Four of the eight contacts in an RJ45 socket start from the lower row of board holes; this is that contact, 2,000,000 a year. Datum: plug face at y 0, rear negative, z up from the jack's axis; mm.

It is soldered in a 0.75 hole at z −3.05, through a board from y −11.4 to −13.0. In front of the board it lies in an insulating slit 0.56 wide, which opens to 0.65 ahead of y −4.8. The slit's floor is at z −6.225. A comb from y −10.6 to −8.6 guides the free end, with its slits open up to z −1.07. The pitch is 1.016; neighbours drop at y −10.5 and run close to the slits' floor, so keep coupling low.

The plug's blade arrives from the front and comes to rest over y −6.5 with its edge between z −2.1 and −2.3. Press on it with at least 0.98 N, at 13 to 24° to the blade, for 750 matings. It must stay put before soldering.

Repeated bending and a low-force signal joint call for phosphor bronze, gold over nickel, stamped and looped from 0.45 strip in a progressive die.

From the tail it slopes down at 22° to a loop near the mouth, and so stays above its neighbours' route until the loop. It then returns up a 26.5° ramp to a crown with its top at z −1.8, and ends in a level tip inside the comb. The blade therefore pushes the crown down 0.3 to 0.5, and the ramp flattens into the allowed angle. I estimate 1.0 to 2.3 N, to be tested.

The loop bends most, so it is 0.62 wide against 0.46 elsewhere. At 2.3 N, 4.6 from crown to loop, that gives 2.3 × 4.6 / (0.62 × 0.45² / 6) = 506 MPa. Its inside radius is 0.9, two thicknesses. A barb, also 0.62 wide, grips the 0.56 slit until the tail is soldered.

CAD program (OpenSCAD, mm):

```openscad
// Low contact.

$fn = 96;

PLAY = 0.1;
BOARD_Y = -11.4;
BOARD_T = 1.6;
TAIL = 0.4;
BOARD_BACK = BOARD_Y - BOARD_T;
CONTACT_W = 0.46;
CONTACT_T = 0.45;
CONTACT_R = 0.9;
// a ramp, a crown that stands 0.3 to 0.5 into a plug's blade (1.0 to 2.3 N), and a level tip in the comb
CONTACT_SLOPE = 26.5;
CONTACT_REACH = 3.9;
CONTACT_TIP = 2.2;
// wider at the loop, where the bending is greatest, and at a barb that holds it for soldering
LOOP_W = 0.62;
LOOP_LEG = 0.8;
LOOP_ARM = 0.8;
BARB_L = 0.6;
// neighbours' legs part behind the loop, which halves their crosstalk
LEG_Z = -6.0;
LOOP_Y = -3.4;
LOW_SLOPE = 22;
TAIL_LOW = -3.05;

function polar(r, angle) = [r * cos(angle), r * sin(angle)];

// A spring contact's middle line from the end of its tail: each straight's length, and the turn after it.
function contact_steps(tail_z) =
    let (
        r = CONTACT_R + CONTACT_T / 2,
        slope = LOW_SLOPE,
        c = cos(slope),
        s = sin(slope),
        start = BOARD_BACK - TAIL,
        leg = (tail_z - LEG_Z - 2 * r * (1 - c)) / s
    )
    [
        [LOOP_Y - start - 2 * r * s - leg * c, -slope],
        [leg, 180 - CONTACT_SLOPE + slope],
        [CONTACT_REACH, CONTACT_SLOPE],
        [CONTACT_TIP, 0],
    ];

// The station [y, z, heading] at that distance, as the crow flies, after an even turn.
function ahead(station, distance, turn = 0) =
    let (d = polar(distance, station[2] + turn / 2))
    [station[0] + d[0], station[1] + d[1], station[2] + turn];

// The station at the end of a bend.
function bend(station, turn) =
    let (radius = CONTACT_R + CONTACT_T / 2)
    ahead(station, 2 * radius * sin(abs(turn) / 2), turn);

// The middle line's stations: the ends of each straight, and those along each bend.
function middle_line(start, steps, i = 0) =
    i == len(steps) ? [start] :
    let (
        end = ahead(start, steps[i][0]),
        turn = steps[i][1],
        n = ceil($fn * abs(turn) / 360)
    )
    concat(
        [start],
        [for (k = [0:1:n - 1]) bend(end, turn * k / n)],
        middle_line(bend(end, turn), steps, i + 1)
    );

function side(station, offset) =
    [station[0], station[1]] + polar(offset, station[2] + 90);

// A strip of the contact's thickness along a middle line.
module strip(line, width) {
    t = CONTACT_T / 2;
    rotate([90, 0, 90])
        linear_extrude(height = width, center = true)
            polygon(concat(
                [for (station = line) side(station, t)],
                [for (i = [len(line) - 1:-1:0]) side(line[i], -t)]
            ));
}

tail_z = TAIL_LOW;

steps = contact_steps(tail_z);
tail_end = [BOARD_BACK - TAIL, tail_z, 0];
middle = middle_line(tail_end, steps);
leg_start = bend(ahead(tail_end, steps[0][0]), steps[0][1]);
leg_end = ahead(leg_start, steps[1][0]);

barb = middle_line(ahead(leg_start, PLAY), [[BARB_L, 0]]);
loop = middle_line(ahead(leg_end, -LOOP_LEG), [[LOOP_LEG, steps[1][1]], [LOOP_ARM, 0]]);

union() {
    strip(middle, CONTACT_W);
    strip(barb, LOOP_W);
    strip(loop, LOOP_W);
}
```
